The end fence of a machine has a gap through which glass sheets travel. Above and below this gap is a frame filled with wire mesh, and this rail is the frame member along the gap.

Measured from the middle of the fence, the posts' inner faces are 970 mm to each side. Fixing tabs need 15 mm between frame and post. At each end the rail meets an upright at a right angle; the uprights are cut from the same stock, so your section applies to them too. A middle bar meets it halfway. Mesh of 3.5 mm wire is fixed to it along its length. The posts are 40 mm deep, and the frame should not stand out beyond them.

A person may lean on the middle with 300 N. No open ends, please. 200 a year.

Leaning on a span of nearly 1.9 m is the load that sets the section. In 25 x 25 x 3 mm tube, with its rounded corners, 300 N at the middle gives about 90 MPa and 10 mm of bending, even without help from the mesh. A 20 x 20 x 2 mm tube would bend about 28 mm.

The rail is sawn from S235 tube, which welds well to wire mesh. It is 1,910 mm long on its outer side, which leaves the 15 mm for tabs at each post. Both ends are mitred at 45°, so the corners close without caps. The flat sides give the mesh and the middle bar a straight seat. There are no holes: the frame is fixed through its uprights. Powder coating follows welding.

The part in build123d (millimetres):

```python
"""Guard rail."""

import math
from build123d import *

UP = Vector(0, 0, 1)
DOWN = -UP
CLEAR = {4: 4.5, 5: 5.5, 6: 6.6, 8: 9, 10: 11, 12: 13.5, 16: 17.5}
POST_TUBE = (40, 40, 4, 5)
GUARD_TUBE = (25, 25, 3, 4)
POST_Y = 990
POST_W = POST_TUBE[0]
GUARD = GUARD_TUBE[0]
GUARD_GAP = 15
END_GUARD_L = 2 * (POST_Y - POST_W / 2 - GUARD_GAP)


def mouths(points, inward):
    return [Plane(p, z_dir=-inward) for p in points]


def holes(d, points, inward=DOWN, depth=None):
    with Locations(*mouths(points, inward)):
        Hole(d / 2, depth)


def box_section(w, h, wall, r):
    with BuildSketch(Plane.YZ) as section:
        RectangleRounded(w, h, r)
        RectangleRounded(w - 2 * wall, h - 2 * wall, r - wall, mode=Mode.SUBTRACT)
    return section.sketch


def mitre(x, angle):
    """Saws off the end of a bar at x; the cut moves along the bar by tan(angle) for each mm of y."""
    a = math.radians(angle)
    split(bisect_by=Plane((x, 0, 0), z_dir=(math.cos(a), -math.sin(a), 0)), keep=Keep.BOTTOM if x > 0 else Keep.TOP)


length = END_GUARD_L
screws = ()
both = True

end = (length - GUARD) / 2
with BuildPart() as part:
    extrude(box_section(*GUARD_TUBE), amount=length / 2, both=True)
    mitre(-end, 45)
    if both:
        mitre(end, -45)
    if screws:
        holes(CLEAR[6], [(x, 0, 0) for x in screws])

result = part.part
```
